The harness of a robot arm, four wires of 1.5 mm that are threaded one by one with their ferrules, passes through the middle of each shoulder drive, where the motor spins at up to 4000 rpm, and needs a lining that turns slowly with the joint's output. Heights are from the output face: a 6 mm plate below it has a 10.1 mm hole in which the lining is bonded, and its foot must take a soft grip 7.4 mm across; a ball bearing with a 10 mm bore sits at 55.7 to 59.7 mm, the spinning carrier has an 11 mm bore up to 91.5 mm, and a circuit board with a 12 mm hole reaches 98.6 mm. At 99.6 mm a magnet hub, M9 x 0.5 and 4.5 mm high, must seat squarely and unscrew for service; 1,200 a year.

The bearing's bore and the harness leave little choice: 9.96 mm outside, which slides into the bearing, and 7 mm inside, which lets the last wire pass beside the other three. The wall is about 1.5 mm.

I turn it from 6063-T6 aluminium tube or bar, 110.1 mm long. Its foot lies flush with the plate's underside, where the 7 mm bore squeezes the grip. Glued only at the foot, so long a tube could sway against the carrier, which is just 0.5 mm away all round. The bearing halfway up steadies it and keeps the magnet centred.

At 99.6 mm the outside steps down to a shoulder for the magnet hub. Above it come a 1 mm relief, 8.3 mm across, and 3.5 mm of M9 x 0.5 thread, so the hub runs fully home on the shoulder. The fine thread leaves 0.65 mm of wall at the relief; a coarser one would cut deeper.

The model, in OpenSCAD:

```openscad
// Large sleeve. Turns with the output: it lines the wire way, and its threaded end takes the magnet hub.
// The origin is on the sleeve's axis, 70.5 mm above the output face; z points to the magnet hub.

$fn = 96;

GAP = 0.5;
WEB = 6;
SLEEVE_D = 10;
SLEEVE_BORE = 7;
SLEEVE_PLAY = 0.04;
CARRIER_FLOOR = 1.5;
ROTOR_OVER = 2;
WHEEL_T = 1.5;
WHEEL_GAP = 1;
PLATE_T = 3;
PLATE_GAP = 1;
POST_H = 12;
BOARD_T = 1.6;
RING_GAP = 1;
MAGNET_M = 9;
MAGNET_NECK = 8.3;
MAGNET_RELIEF = 1;
MAGNET_HUB_H = 4.5;

// drive's housing: from the origin down to its end
front = 61;
// hollow strain wave unit
flange_t = 7;
bolt_m = 3;
out_z = 20;
in_z = 35.5;
// frameless motor
stack = 15;
coil = 4.5;

seat = -front + GAP + bolt_m + flange_t;  // the reducer flange's inner face
face = seat - out_z;  // the output face
input_z = seat + in_z;
stack_z = input_z + CARRIER_FLOOR + ROTOR_OVER;
wheel_z = stack_z + stack + coil + WHEEL_GAP;
plate_z = wheel_z + WHEEL_T + PLATE_GAP;
board_z = plate_z + PLATE_T + POST_H;
magnet_z = board_z + BOARD_T + RING_GAP;  // the sleeve's shoulder
sleeve_top = magnet_z + MAGNET_HUB_H;

r = (SLEEVE_D - SLEEVE_PLAY) / 2;
end = MAGNET_M / 2;
neck = MAGNET_NECK / 2;
low = face - WEB;

rotate_extrude()
    polygon([
        [SLEEVE_BORE / 2, low], [r, low], [r, magnet_z],
        [neck, magnet_z], [neck, magnet_z + MAGNET_RELIEF], [end, magnet_z + MAGNET_RELIEF],
        [end, sleeve_top - end + neck], [neck, sleeve_top], [SLEEVE_BORE / 2, sleeve_top],
    ]);
```
